Carries the moving end of a cable drag chain on a sliding carriage.
- Datum: the carriage's top face is z = 0; x = 0 is the axis of the beam above it; y runs along the travel (mm).
- Carriage: flat from x = −70, with M3 threads at (−53, −5) and (−53, 9).
- Chain end link: 22 wide, centred on x = −75, its underside at z = 20, with M3 screws from above at y = −2 and 8.
- The beam's side is at x = −40 and its underside at z = 14. It passes over the carriage along the whole travel.
- Load: 2 N down and 2 N along y from chain and cables, reversing at every stroke.
- Dry, inside a cover. 100 a year.

The chain sits 20 mm above the carriage and beside the beam, so a Z-shaped bracket joins the two levels. I fold it from 1.5 mm stainless sheet, 30 mm wide, and tumble it; it needs no coating.

The foot lies on the carriage from x = −63 to −47, which keeps it 7 mm clear of the beam's side. The web rises at x = −63, and the shelf runs outward to x = −86, the chain's outer edge, so the link is carried across its width.

Two 3.4 mm holes take the carriage screws. The shelf has 4.2 mm holes for M3 clinch nuts, so the chain is screwed on from above with no loose nut to hold. At the screw line the downward load gives 2 N × 22 mm = 44 N mm. Between the holes that is about 5 MPa, so stiffness and handling set the thickness, not strength.

CAD program (CadQuery, mm):

```python
"""Y chain bracket. Stands on the Y carriage, and takes the moving end of the drag chain."""

import cadquery as cq


def grid(first, second):
    return [(a, b) for a in first for b in second]


def pair(half, middle=0):
    return (middle - half, middle + half)


def row(count, pitch, middle=0):
    return [middle + (k - (count - 1) / 2) * pitch for k in range(count)]


CLEAR = {3: 3.4, 4: 4.5, 5: 5.5, 6: 6.6, 10: 10.5, 16: 16.5, 22: 22.3}
CLINCH_HOLE = {3: 4.2, 4: 5.4}
SHEET = 1.5
RAIL_12_WIDE = dict(w=24, h=8, screw=4, seat=3.5, block_w=40, block_l=46, top=14, under=3, spots=grid(pair(7.5), pair(14)), tap=3, depth=3.6)
CHAIN_HOLES = grid((10, 20), [0])
RACK_Y = 44
ROWS = row(7, 56, 224)
TOOL_Y = RACK_Y + ROWS[0]
BEAM_X = -8
BOOM_Z = 576
HANGER_L = 70
BEAM_Z = BOOM_Z + SHEET + HANGER_L
Y_CHAIN_SPOTS = grid([-53], pair(7, 2))
Y_CHAIN_W = 22
Y_CHAIN_R = 38
Y_CHAIN_X = -83
Y_CHAIN_ENDS = (253, 88)
Y_CHAIN_FLOOR = BOOM_Z + SHEET
Y_CHAIN_SHELF = Y_CHAIN_FLOOR + 2 * Y_CHAIN_R


def bend_edges(*spots):
    """The edges along y that pass through the corners (x, z) of the section."""
    first, second = [cq.selectors.NearestToPointSelector((x, 2, z)) for x, z in spots]
    return first + second


Y_CHAIN_FIX = [[(Y_CHAIN_X + v, y + u) for u, v in CHAIN_HOLES] for y in Y_CHAIN_ENDS]

lane, shelf = Y_CHAIN_X - BEAM_X, Y_CHAIN_SHELF - BEAM_Z + RAIL_12_WIDE["top"]
shelf_spots = [(x - BEAM_X, y - TOOL_Y) for x, y in Y_CHAIN_FIX[1]]

bracket = (
    cq.Workplane("XZ", origin=(0, 17, 0))
    .polyline([
        (lane - Y_CHAIN_W / 2, shelf - SHEET),
        (-63, shelf - SHEET),
        (-63, 0),
        (-47, 0),
        (-47, SHEET),
        (-63 + SHEET, SHEET),
        (-63 + SHEET, shelf),
        (lane - Y_CHAIN_W / 2, shelf),
    ])
    .close()
    .extrude(30)
)

# inside and outside of the two bends
bracket = bracket.edges(bend_edges((-63, shelf - SHEET), (-63 + SHEET, SHEET))).fillet(SHEET)
bracket = bracket.edges(bend_edges((-63 + SHEET, shelf), (-63, 0))).fillet(2 * SHEET)

top = cq.Workplane("XY", origin=(0, 0, shelf))
bracket = bracket.copyWorkplane(top).pushPoints(Y_CHAIN_SPOTS).hole(CLEAR[3])
bracket = bracket.copyWorkplane(top).pushPoints(shelf_spots).hole(CLINCH_HOLE[3])

result = bracket
```
